- Carries a glass code disc on the rear end of a servo motor's shaft. Datum: the hub's front end, z = 0, rearward positive.
- Shaft: 1:10 taper, 8.0 across at z = 0, ending at z = 6.5, with an M3 thread in its end for a screw 10 long with a 5.5 head.
- Disc: 33 outside, 12 bore, 1 thick, front face at z = 7.5. It is centred under a microscope, then bonded, and must run square.
- Neighbours: a fixed deck reaches to 9.8 from the axis up to z = 2; a lamp stands outside radius 12 up to z = 5.5; a board with an 8 mm hole lies at z = 10.5.
- 5000 rpm, up to 100 °C, no play allowed.
- 50,000 a year.

Play is the enemy here, and a taper has none once the screw pulls it tight. The bore is 7 mm deep while the shaft's end reaches 6.5, so the hub seats on the cone and never on its floor.

I turn it from 6061-T6 bar, with the taper and the disc's seat cut in one chucking. That keeps the seat square to the shaft.

The disc rests on a flange 20 mm wide and 1 mm thick, from z = 6.5 to 7.5, which leaves a broad ring for the glue. The spigot through it is 11.94 mm, so the disc can be nudged 0.03 mm each way while it is centred.

The hub ends at z = 9, 1.5 mm short of the board. Its 2 mm end wall carries the screw's head, which passes through the board's hole. The 10 mm screw then reaches 7.5 mm into the shaft.

The part in FreeCAD (millimetres):

```python
"""Encoder hub."""

import FreeCAD as App
import Part
from FreeCAD import Vector

EDGE_BREAK = 0.3
CLEAR = {2.5: 2.9, 3: 3.4, 8: 8.2}
HUB_AT, HUB_L, HUB_D, HUB_DEPTH, HUB_FLANGE_D, HUB_FLANGE_Z, HUB_FLANGE_T = 107.5, 9, 11.94, 7, 20, 6.5, 1
TAPER_D, TAPER = 8, 1 / 10  # at the hub's mouth; the centre screw draws the hub up this taper, so that it has no play


def half_section(points):
    """A profile of (r, z) points to revolve about z."""
    corners = [Vector(r, 0, z) for r, z in points]
    return Part.Face(Part.makePolygon(corners + corners[:1]))


def taper_r(station):
    """The radius of the encoder's taper on the shaft and in the hub."""
    return (TAPER_D - TAPER * (station - HUB_AT)) / 2


HUB_OUTSIDE = [(HUB_D / 2 - EDGE_BREAK, 0), (HUB_D / 2, EDGE_BREAK), (HUB_D / 2, HUB_FLANGE_Z), (HUB_FLANGE_D / 2, HUB_FLANGE_Z), (HUB_FLANGE_D / 2, HUB_FLANGE_Z + HUB_FLANGE_T),
               (HUB_D / 2, HUB_FLANGE_Z + HUB_FLANGE_T), (HUB_D / 2, HUB_L - EDGE_BREAK), (HUB_D / 2 - EDGE_BREAK, HUB_L)]
HUB_INSIDE = [(CLEAR[3] / 2, HUB_L), (CLEAR[3] / 2, HUB_DEPTH), (taper_r(HUB_AT + HUB_DEPTH), HUB_DEPTH), (taper_r(HUB_AT + EDGE_BREAK), EDGE_BREAK),
              (taper_r(HUB_AT + EDGE_BREAK) + EDGE_BREAK, 0)]

hub = half_section([*HUB_OUTSIDE, *HUB_INSIDE]).revolve(Vector(0, 0, 0), Vector(0, 0, 1), 360)

result = hub
Part.show(result)
```
